- Job: hold a cabinet on a tiled wall so that one person can hang it and get it level.
- The cabinet brings a flat bar, 2 mm thick and 259 mm long, that lies against the wall and stands on this part by its lower edge.
- Below and in front of that bar there is a recess: 230 mm between the cabinet's sides and 7 mm from the wall to its back panel.
- The wall offers two plugs for 4.8 mm pan-head screws, whose heads are 4 mm high. Their spacing and their relative height may each be 3 mm off.
- The cabinet should still slide at least 10 mm sideways when hung.
- It carries 490 N down and, at worst, 113 N away from the wall, up to 6 mm above the bar's lower edge.
- Damp; 10,000 a year.

A constant Z section does the whole job, so the rail is sawn from an aluminium extrusion and needs only two slots.

The bar stands on a 3 mm ledge, in a 2.4 mm gap behind a lip 12 mm high. The upper half of the lip flares out by 1.5 mm, so the bar finds the gap although the fitter cannot see it. The lip ends 5.8 mm from the wall, inside the 7 mm recess. A length of 200 mm leaves 15 mm of side play each way.

The slots are 160 mm apart and give a 4.8 mm screw 3.35 mm each way. One lies flat and takes up the spacing; the other stands upright and levels the rail.

The 2 mm leg is weakest at the slots, 16 mm below the ledge. There the outward pull gives 113 × 22 / 122 mm³ = 20 MPa, averaged over the metal left. The pull on the plugs depends on the wall and needs a test.

The model, in OpenSCAD:

```openscad
// Wall rail.

$fn = 96;
eps = 0.01;

FLAT = 2;  // thickness of the rail's leg and lip, and of the cabinet's bar, which sets the air gap to the wall
RAIL_LENGTH = 200;
RAIL_LEG = 28;
LEDGE = 3;
HOOK = 12;  // the rail's lip and its lead-in
HOOK_PLAY = 0.4;
HOOK_FLARE = 1.5;
ROUNDING = 0.4;
SLOT = 5.5;
SLOT_TRAVEL = 6;
RAIL_SLOTS = [[-80, -16, 0], [80, -16, 90]];  // x, z, angle: one takes up the plugs' spacing, one levels the rail

function unit(v) = v / norm(v);

// Arc of radius r that rounds the corner p between its neighbours a and b.
function fillet(a, p, b, r) =
    let (
        u = unit(a - p),
        v = unit(b - p),
        half = acos(u * v) / 2,
        out = -unit(u + v),
        side = unit(u - v),
        centre = p - out * r / sin(half),
        sweep = 90 - half,
        steps = ceil($fn * sweep / 180)
    )
    [for (i = [0 : steps])
        let (t = sweep * (1 - 2 * i / steps))
        centre + r * (cos(t) * out + sin(t) * side)];

// The wall rail's extrusion: x from the wall, y up from the ledge on which the cabinet's bar stands.
module rail_section() {
    lip = FLAT + HOOK_PLAY;
    points = [
        [0, -RAIL_LEG], [FLAT, -RAIL_LEG], [FLAT, -LEDGE], [lip + FLAT, -LEDGE], [lip + FLAT, HOOK / 2],
        [lip + FLAT + HOOK_FLARE, HOOK], [lip + HOOK_FLARE, HOOK], [lip, HOOK / 2], [lip, 0], [0, 0],
    ];
    n = len(points);

    // The bends where the lip starts to flare stay sharp.
    polygon([for (i = [0 : n - 1])
        each points[i][1] == HOOK / 2
            ? [points[i]]
            : fillet(points[(i + n - 1) % n], points[i], points[(i + 1) % n], ROUNDING)]);
}

module slot2d(travel, d) {
    hull()
        for (x = [-travel / 2, travel / 2])
            translate([x, 0]) circle(d = d);
}

difference() {
    rotate([90, 0, 90])
        linear_extrude(RAIL_LENGTH, center = true)
            rail_section();

    for (s = RAIL_SLOTS)
        translate([s[0], FLAT + eps, s[1]])
            rotate([90, 0, 0])
                linear_extrude(FLAT + 2 * eps)
                    rotate(s[2]) slot2d(SLOT_TRAVEL, SLOT);
}
```
